This is the floor of a small quadcopter's body. Four arms bolt up under it and everything else stands on it. Datum: body centre, x left, y to the tail, mm.

- M2 screws pass through at (±17, ±23.5), (±9, 56.5), (±13.5, -58.5) and (±13.5, -51.5).
- M2 screws from below must find their thread in this part at (±5, ±16.3) for the arm roots and (±10, ±10) for the circuit boards.
- 2.2 mm tapping screws pass at (±6.5, -34.5).
- Tabs 6 long (along y) and 2 thick enter at (±9.5, 43).
- Oval grommets for 8 x 3 slots, long side along y, sit at (±11.5, -33).
- A 3.6 x 0.8 tie holds a 10 mm capacitor lying along the centreline, at y = 33.25.

A hard landing lifts one motor, at (±73.5, ±57.5), with 80 N. Propellers leave 35 mm each side of the centreline. Outdoor use, 500 a year, every gram counts.

The landing load decides the outline. I widen the plate to 25.5 mm each side over the arms, so an arm bears on its edge about 56 mm from the motor and 24 mm from the root screw. If that screw holds the arm alone, it pulls 80 x 56 / 24 = 190 N.

Strength for little weight points to 7075-T6 sheet, 1.5 mm thick, drilled, routed and anodised. Threads cut in it would have under four turns, so the eight threaded places get 3.2 mm holes for steel press nuts, whose flanges sit on top and take the pull. Plain M2 holes are 2.2 mm.

Tab slots are 2.3 mm wide with round ends that run past the tab's corners, so a cutter can make them. Two slots 5.6 x 2 mm beside the capacitor pass its tie. Between the fixings I open windows to save weight, and the sides draw in to 21.5 mm beside the boards. The plate comes out 124.7 x 51 mm.

The model, in build123d:

```python
"""Bottom plate."""

from build123d import *

PLATE_T = 2
BOTTOM_T = 1.5
M2_CLEAR = 2.2
STANDOFF_AT = (17, 23.5)
TAIL_STANDOFF_AT = (9, 56.5)
STACK_AT = (10, 10)  # 20 x 20 stack pattern
ARM_SCREW_AT = (5, 16.3)  # on the rear arm's axis
PRESS_NUT_HOLE = 3.2
CHEEK_X = 13.5
NOSE_SCREW_Y = -58.5
HEEL_SCREW_Y = -51.5
TAIL_X = 9.5
TAB_Y = 43
TAB_L = 6
TAB_PLAY = 0.3
CAP_D = 10
CAP_L = 12.5
CAP_Y = 27
STAND_Y = -34.5
STAND_SCREW_X = 6.5
PHASE_SLOT_AT, PHASE_SLOT_L, PHASE_SLOT_W = (11.5, -33), 8, 3  # the front motors' wires pass the bottom plate here
TIE_W = 3.6
TIE_T = 0.8


def pair(x, y):
    return [(x, y), (-x, y)]


def four(x, y):
    return pair(x, y) + pair(x, -y)


def outline(corners):
    """A flat face through corners (x, y, radius)."""
    with BuildSketch() as sketch:
        Polygon(*[c[:2] for c in corners], align=None)
        for x, y, radius in corners:
            if radius:
                fillet(sketch.vertices().sort_by_distance((x, y, 0))[0], radius)
    return sketch.sketch


def symmetric(half):
    """The outline whose +x half runs through these corners."""
    return outline(half + [(-x, y, r) for x, y, r in reversed(half) if x])


def tab_slots():
    with BuildSketch() as slots:
        with Locations(*pair(TAIL_X, TAB_Y)):
            SlotCenterToCenter(TAB_L - 2 * TAB_PLAY, PLATE_T + TAB_PLAY, rotation=90)
    return slots.sketch


edge = [(7, -59.3, 4), (11, -63.2, 2.5), (18, -63.2, 4), (18, -54, 8), (16.8, -50, 8), (16.8, -37, 8), (25.5, -29.5, 3), (25.5, -19, 5),
        (21.5, -13, 6), (21.5, 13, 6), (25.5, 19, 5), (25.5, 30, 4), (13, 41, 8), (13, 61.5, 3.5), (6, 61.5, 2), (3, 58, 3)]
windows = [  # under camera, receiver, stack, capacitor and antenna
    [(5.5, -56.5, 2), (9.5, -53, 3), (10, -41, 2)], [(3, -38.5, 1.5), (3, -30.5, 1.5)], [(9, -27.5, 2), (12, -24.5, 1.5), (5.5, -20.5, 3)],
    [(6, -12, 2), (6.5, -6.5, 2), (17.5, -7.5, 2), (17.5, 7.5, 2), (6.5, 6.5, 2), (6, 12, 2)],
    [(5.5, 20.5, 3), (12.5, 24.5, 1.5), (10, 28.5, 2)], [(6.3, 39, 2), (6.3, 54, 2)]]
with BuildPart() as plate:
    with BuildSketch():
        add(symmetric(edge))
        with Locations(*four(*STANDOFF_AT), *pair(*TAIL_STANDOFF_AT), *pair(CHEEK_X, NOSE_SCREW_Y), *pair(CHEEK_X, HEEL_SCREW_Y)):
            Circle(M2_CLEAR / 2, mode=Mode.SUBTRACT)
        with Locations(*pair(STAND_SCREW_X, STAND_Y)):
            Circle(2.4 / 2, mode=Mode.SUBTRACT)
        with Locations(*four(*STACK_AT), *four(*ARM_SCREW_AT)):
            Circle(PRESS_NUT_HOLE / 2, mode=Mode.SUBTRACT)
        add(tab_slots(), mode=Mode.SUBTRACT)
        with Locations(*pair(*PHASE_SLOT_AT)):
            SlotOverall(PHASE_SLOT_L, PHASE_SLOT_W, rotation=90, mode=Mode.SUBTRACT)
        with Locations(*pair(CAP_D / 2 + TIE_T / 2, CAP_Y + CAP_L / 2)):  # for the capacitor's tie
            SlotOverall(TIE_W + 2, 2, rotation=90, mode=Mode.SUBTRACT)
        for window in windows:
            add(symmetric(window), mode=Mode.SUBTRACT)
    extrude(amount=BOTTOM_T)

result = plate.part
```
